The hose conduit for a robot's gripper passes up beside the lower arm. Near the bottom it is held by a bought clamp, and this part carries the clamp.

The arm offers a flat, upright face with two M8 threads, one 60 mm above the other. The lower one is the datum.

The clamp's foot is 72 × 34 mm, with two M8 screws 48 apart, and the conduit runs 44 above it. Its seat stands square to the arm's face, 30 mm forward of the threads, and the clamp sits on the rear side of it. The screws lie 83 and 131 mm out from the face, 37 below the datum.

When the arm moves fast, the conduit tugs with about 100 N in any direction. Expect knocks and dust. About 50 are needed a year.

Two faces square to each other call for one bend. At 50 a year, laser cutting and a press brake need no tooling of their own. The sheet is S235, 5 mm thick, bent at an inner radius of 6.

The foot is 132 mm long, so it takes in both M8 threads and runs on down to the clamp's level. The upright leg starts at the same width, which ties the bend to the whole foot. It then narrows to an arm just under 40 mm wide, enough for the clamp's 34 mm foot, and ends 147 mm out.

A 24 mm radius eases the inner corner where it narrows. Just past it, a slanting tug on the conduit has a lever of √(38² + 46²) = 60 mm. That gives 100 × 60 / (39 × 5² / 6) = 37 MPa, a sixth of the yield, so knocks have plenty in reserve.

All four holes are 9 mm, cut in the flat.

The model, in CadQuery:

```python
"""Low bracket.

The foot lies on the arm's face at z = 0, with x forward and y down. The datum, the lower M8 thread, is at (12, -55).
"""

import math
import cadquery as cq

CLEAR = {3: 3.4, 4: 4.5, 5: 5.5, 6: 6.6, 8: 9, 10: 11, 12: 13.5, 16: 17.5, 20: 22}
CLAMP_SCREWS = 24

CLAMP_POINTS = [(-CLAMP_SCREWS, 0), (CLAMP_SCREWS, 0)]
LOW_BRACKET_POINTS = [(12, -55), (12, -115)]
LOW_CLAMP_AT = (96, -18)

thick = 5
length = 36
width = 132
radius = 6
rise = thick + radius
face = length + rise  # x of the upright leg's outer face
diagonal = math.sqrt(0.5)

# The foot and the bend
foot = (
    cq.Workplane("XZ")
    .lineTo(length, 0)
    .threePointArc((length + rise * diagonal, rise - rise * diagonal), (face, rise))
    .lineTo(face - thick, rise)
    .threePointArc((length + radius * diagonal, rise - radius * diagonal), (length, thick))
    .lineTo(0, thick)
    .close()
    .extrude(width)
    .copyWorkplane(cq.Workplane("XY"))
    .pushPoints(LOW_BRACKET_POINTS)
    .circle(CLEAR[8] / 2)
    .cutBlind(thick)
)

# The upright leg, drawn as (y, height above the bend)
leg = (
    cq.Workplane("YZ", origin=(face - thick, 0, rise))
    .polyline([(-width, 0), (-width, 26), (-40, 34), (-36, 136), (0, 136), (0, 0)])
    .close()
    .pushPoints([(LOW_CLAMP_AT[1], LOW_CLAMP_AT[0] + u) for u, _ in CLAMP_POINTS])
    .circle(CLEAR[8] / 2)
    .extrude(thick)
)
for y, z, corner in [(-width, 26, 6), (-40, 34, 24), (-36, 136, 6), (0, 136, 6)]:
    middle = (face - thick / 2, y, rise + z)
    leg = leg.edges(cq.selectors.NearestToPointSelector(middle)).fillet(corner)

result = foot.union(leg)
```
